- Protects the belly of a 23 kg pipe robot when it grounds on stones or is dragged backwards over pipe edges by a tether pulling up to 1,500 N.
- Datum: the front axle, x to the rear. The hull's flat underside runs from x = −32 to 326 and is 110 mm wide.
- The hull's bottom is aluminium, 10 mm thick, and holds gas at 1 bar. Holes in it may be 8.5 mm deep at most.
- The underside stands 63 mm above the ground; at least 50 mm must stay free.
- Nothing may stick out that catches on debris.
- Wet sewage, sand, broken concrete.
- It wears, so it must come off with hand tools.
- 200 a year.

The skid takes the scraping that would cut through the hull's anodised skin. 304 stainless stands both sewage and wear, and a flat plate is quickly laser-cut; drilling and countersinking follow.

It is 340 x 90 mm, which covers most of the flat, from x = −30 to 310, with corners of 15 mm radius. At 4 mm thick it leaves 59 mm of ground clearance and weighs about 0.92 kg.

A square lower edge would stand 4 mm below the hull all round and catch on debris, and on pipe edges when the tether drags the robot backwards. So that edge has a chamfer of 3.5 mm at 45° all round, milled after the laser cutting; a step of 0.5 mm remains.

Thickness also serves the screws. An M4 countersunk head needs about 2.5 mm and lies 1 mm under the face, so 0.5 mm of plate remains under it. Six screws stand in three pairs, 150 mm apart along the hull and 60 mm across. Screws 10 mm long reach 7 mm into the bottom, well short of the gas.

Flush heads would wear down with the plate. Their sockets are only about 1.5 mm deep, so after some 1 mm of wear a key would no longer grip, and the skid would not come off with hand tools. That is why the countersinks go 1 mm deeper, which makes them 11 mm wide at the face. The skid is changed when wear reaches the heads.

The part in CadQuery (millimetres):

```python
"""Skid, drawn upside down: z = 0 lies on the hull's underside and z points to the ground; x = 0 is at the front axle."""

import cadquery as cq

SIDES = (-1, 1)
CLEARANCE = {2: 2.4, 2.5: 2.9, 3: 3.4, 4: 4.5, 5: 5.5, 6: 6.6}
SUNK_HEAD = 2.24  # ISO 10642: head over thread diameter
WHEELBASE = 280
SKID_L, SKID_W, SKID_T = 340, 90, 4
SKID_CHAMFER = 3.5  # lets the lower edge slide over debris and pipe edges
SKID_WEAR = 1  # from the face to the screws' heads; the skid is changed when it is gone
SKID_SCREWS = [(x, s * 30) for x in (-10, 140, 290) for s in SIDES]

skid = (
    cq.Workplane("XY", origin=(WHEELBASE / 2, 0, 0))
    .rect(SKID_L, SKID_W)
    .extrude(SKID_T)
    .edges("|Z")
    .fillet(15)
    .faces(">Z")
    .edges()
    .chamfer(SKID_CHAMFER)
    .faces(">Z")
    .workplane(origin=(0, 0, SKID_T))
    .pushPoints(SKID_SCREWS)
    .cskHole(CLEARANCE[4], SUNK_HEAD * 4 + 2 * SKID_WEAR, 90)
)

result = skid
```
